Hold a micro servo in the back of a robot's head. The head shell already supports it from behind and at its sides; your part presses from the front.

Use the middle of the servo's front face as datum. The case is 20 wide, and the shell's side ribs reach 11.4 from centre. Two shell bosses, 4.2 across, stand at 15.2 each side and 0.5 above the datum, their ends 8.0 behind the front face. They accept 2 mm thread-forming screws, 6 long, which need at least 4 of thread. Two foam pads, 5 x 5 and 1 thick, are stuck to your part level with the bosses; they press on the case 5 each side of centre and should be squeezed to 0.7.

When the neck's clutch slips, the servo tries to tip forward against your part with up to 7 N. It is hidden, dry and at room temperature. One goes in each robot, 50,000 a year.

Seven newtons is a light load, so a moulded ABS bar is enough. It spans the two screws, 30.4 mm apart, and is 7 mm high and 1.3 mm thick.

The bosses end 8.0 mm behind the servo's face and the foam needs 0.7 mm, so the bar stands on two legs 8.7 mm long. They bottom on the bosses and set the foam's squeeze, however hard the screws are driven. The legs are 6.2 mm across at the tip and clear the shell's side ribs.

A screw from the front of the bar would have to be far longer. The legs are therefore bored 4.2 mm wide down to a floor 1.3 mm thick, and a 6 mm screw keeps 4.7 mm of thread.

Two ribs, 1 mm wide and 1.2 mm high, stiffen the bar's middle. With 3.5 N at each pad, bending there is 36 N mm, about 12 MPa.

CAD program (build123d, mm):

```python
"""Servo clamp: z points to the robot's front and y up. The origin lies on the bar's back, midway between the screws,
0.7 before the servo's front face and 0.5 above its middle."""

import math
from build123d import *

DRAFT = 1.0
RIB_DRAFT = 0.6
CLEAR = 2.3
COUNTERBORE = 4.2
COLUMN = 6.2
SERVO_LONG = 20
CLAMP_SCREW, CLAMP_HIGH, CLAMP_THICK, CLAMP_STAND = (15.2, 66), 7, 1.3, 8.7


def pair(x, z):
    return [(-x, z), (x, z)]


def growth(y0, y1, draft=RIB_DRAFT):
    return 2 * abs(y1 - y0) * math.tan(math.radians(draft))


def pin(d, y0, y1, draft=RIB_DRAFT):
    """A round boss or core pin on the y axis: d across at y0, and growing toward y1."""
    plane = Plane((0, y0, 0), x_dir=(0, 0, 1), z_dir=(0, y1 - y0, 0))
    return Solid.make_cone(d / 2, (d + growth(y0, y1, draft)) / 2, abs(y1 - y0), plane)


def counterbore(seat_y, tip_y, more=0):
    """The hole through a screw column: wide from outside down to the head's seat, narrow from there to the tip."""
    with BuildPart() as hole:
        add(pin(COUNTERBORE + 2 * more, seat_y - more, 40, DRAFT))
        add(pin(CLEAR + 2 * more, tip_y, seat_y + 1, DRAFT))
    return hole.part


with BuildPart() as clamp:
    with BuildSketch():
        SlotCenterToCenter(2 * CLAMP_SCREW[0], CLAMP_HIGH)
    extrude(amount=CLAMP_THICK)
    with Locations(*[Pos(x, y) * Rot(90, 0, 0) for x, y in pair(CLAMP_SCREW[0], 0)]):  # sunk seats for the screws
        add(pin(COLUMN, -CLAMP_STAND, 0, DRAFT))
        add(counterbore(CLAMP_THICK - CLAMP_STAND, -CLAMP_STAND), mode=Mode.SUBTRACT)
    with BuildSketch(Plane.XY.offset(CLAMP_THICK)):
        with GridLocations(1, 4, 1, 2):
            SlotOverall(SERVO_LONG, 1)
    extrude(amount=1.2)

result = clamp.part
```
